A mechanical songbird gets its voice from one small whistle with a sliding piston, blown at 4 mbar, and this is the whistle's body. Measured from its blown end, that end is glued into a hole 8.1 mm wide and 4.5 mm deep; a plug 6.95 mm in diameter fills the first 10 mm, with a flat 2.9 mm from the axis that leaves the way for the wind. The piston is 6.92 mm in diameter and 8 mm long, and its face travels from 22 to 37 mm. Behind it a return spring needs 8 mm when closed, and then a cap enters by 2 mm. Outside the tube, on the flat's side, there is open air. It must speak cleanly on notes as short as a tenth of a second; 24 a year.

Plug, piston and cap all want a smooth 7 mm bore, and the glued end an outside of 8 mm. Drawn tube in brass C260 has both as it comes, so only the ends and the mouth are cut. The length adds up from the parts inside: 37 + 8 + 8 + 2 = 55 mm.

The mouth makes the sound. I mill it straight across the tube, starting at the plug's end and down to the level of its flat, so the whole sheet of wind comes out free. That sheet is 3.9 mm wide and 0.6 mm thick in the middle.

The far side of the mouth is bevelled at 30° to the axis and meets the bore in a sharp lip, which splits the jet. Because the bore is round, the lip curves: it is 1 mm from the plug at its sides and 2 mm in the middle. The bevel is cut in fine steps. How quickly the notes speak has to be tested.

The model, in build123d:

```python
"""Whistle tube. Its mouth is a notch, bevelled to a sharp lip that splits the jet."""

import math
from build123d import *

def polar(r, angle, centre=(0, 0)):
    return centre[0] + r * math.cos(math.radians(angle)), centre[1] + r * math.sin(math.radians(angle))


def outline(*points, on=Plane.XY):
    """A closed sketch through points (u, v); a point (u, v, mid_u, mid_v) is reached by an arc through mid."""
    edges = []
    for a, b in zip(points, points[1:] + points[:1]):
        if math.dist(a[:2], b[:2]) > 1e-6:
            edges.append(Edge.make_three_point_arc(a[:2], b[2:], b[:2]) if len(b) == 4 else Edge.make_line(a[:2], b[:2]))
    face = Face(Wire(edges))
    return on * (face if face.normal_at().Z > 0 else -face)


def section(*points):
    """Half the section (radius, height) of a turned piece."""
    return outline(*points, on=Plane.XZ)


WHISTLE_D = 8
WHISTLE_BORE = 7
WHISTLE_L = 55
FIPPLE_L = 10
MOUTH_L = 1
LIP_ANGLE = 30
WINDWAY = 2.9


def ring_section(bore, d, height):
    return [(bore / 2, 0), (d / 2, 0), (d / 2, height), (bore / 2, height)]


lip = (WINDWAY, FIPPLE_L + MOUTH_L)
with BuildPart() as tube:
    revolve(section(*ring_section(WHISTLE_BORE, WHISTLE_D, WHISTLE_L)))
    extrude(section((WINDWAY, FIPPLE_L), lip, polar(WHISTLE_D / 2, 90 - LIP_ANGLE, lip), (WHISTLE_D, FIPPLE_L)), WHISTLE_D, both=True, mode=Mode.SUBTRACT)

result = tube.part
```
